A cap closes the top of a robot's column and keeps drips from a lift screw, its bearing and some leads. Yearly need: 400.

Origin on the column's turning axis, at the level of the column's top, x to the right and y to the back.

- The column's shell reaches x ±72 and y −46 to 51, with corners rounded by 7 mm in front and 12 mm at the back. The cap must cover its edge all round.
- A separate strip stands in front, from y −50 forward, and must stay free.
- A metal plate, flush with the shell's top, has M3 threads at (±41, 7).
- Under the cap, a nut 15 mm across its corners stands 5 mm high at (46, 24). Other screw heads, a sensor and leads are lower.
- The column is a visible surface, wiped with laboratory cleaners.
- The enclosure must be flame retardant.
- No load beyond a hand resting on it.

A shallow lid with a visible face and an inside that must clear hardware is a natural moulding. PC-ABS V0 meets the flame requirement.

It overlaps the shell by 0.5 mm at the sides and back and 1 mm in front, which hides the joint there and still leaves 3 mm to the strip. Its back corners are rounded by 11 mm. In front that radius would let the shell's edge show by 0.6 mm, so the two front corners are rounded by 8 mm, which covers the edge there by at least 0.5 mm. The height is 8 mm with a 2.5 mm top, so 5.5 mm is free inside: 0.5 mm over the lift screw's nut.

Two screws hold it. Each passes a boss 8.4 mm wide that stands on the metal plate, so tightening presses on the boss and does not bow the top. The heads are countersunk, which leaves nothing standing up to catch a cloth.

Walls lean 2° for release, and the upper edge is rounded by 1.5 mm. The gate lies under the rim, out of sight. There are no undercuts, so a plain two-part mould makes it.

CAD program (OpenSCAD, mm):

```openscad
// Column cap.

$fn = 96;
eps = 0.01;

CLEAR_3 = 3.4;  // ISO 273 clearance hole
SINK = 2.24;  // ISO 10642 head, in diameters
DRAFT = 1;
FINE_DRAFT = 0.6;
COLUMN_W = 144;
COLUMN_FRONT = -46;
COLUMN_BACK = 51;
COLUMN_TOP_Z = 569;
CAP_Z = 577;
CAP_SCREWS = [[-41, 7], [41, 7]];

top = CAP_Z - COLUMN_TOP_Z;
right = COLUMN_W / 2 + 0.5;
left = -right;
front = COLUMN_FRONT - 1;
back = COLUMN_BACK + 0.5;
cap_draft = 2;
wall = 2.5;
rim_r = 1.5;
boss_d = 8.4;

// x, y and radius of each corner
plan = [[left, front, 8], [right, front, 8], [right, back, 11], [left, back, 11]];  // the front corners cover the shell's, which are rounded by 7

// The plan, inset along a profile of (inset, height), from the bottom up.
module drafted(profile) {
    low = profile[0][1];
    high = profile[len(profile) - 1][1];
    hull()
        for (c = plan)
            translate([c[0] - sign(c[0]) * c[2], c[1] - sign(c[1]) * c[2], 0])
                rotate_extrude()
                    polygon([
                        [0, low],
                        for (p = profile) [c[2] - p[0], p[1]],
                        [0, high]
                    ]);
}

module shell() {
    steps = 24;
    rim_z = top - rim_r;
    rim_inset = rim_z * tan(cap_draft) + rim_r / cos(cap_draft);
    cavity_top = top - wall;
    difference() {
        drafted([
            [0, 0],
            for (i = [0 : steps])
                let (a = cap_draft + (90 - cap_draft) * i / steps)
                    [rim_inset - rim_r * cos(a), rim_z + rim_r * sin(a)]
        ]);
        drafted([
            [wall - eps * tan(cap_draft), -eps],
            [wall + cavity_top * tan(cap_draft), cavity_top]
        ]);
    }
}

module boss() {
    length = top - 1;
    cylinder(h = length, r1 = boss_d / 2 - length * tan(DRAFT), r2 = boss_d / 2);
}

// A hole down from the top face, with the mouth of a 90 degree cone.
module screw_hole() {
    d = CLEAR_3 + 0.1;
    sink = SINK * 3;
    far = d / 2 - top * tan(FINE_DRAFT);
    rotate_extrude()
        polygon([
            [0, -eps],
            [far, -eps],
            [far, 0],
            [d / 2, top - (sink - d) / 2],
            [sink / 2 + eps, top + eps],
            [0, top + eps]
        ]);
}

difference() {
    union() {
        shell();
        for (p = CAP_SCREWS) translate(p) boss();
    }
    for (p = CAP_SCREWS) translate(p) screw_hole();
}
```
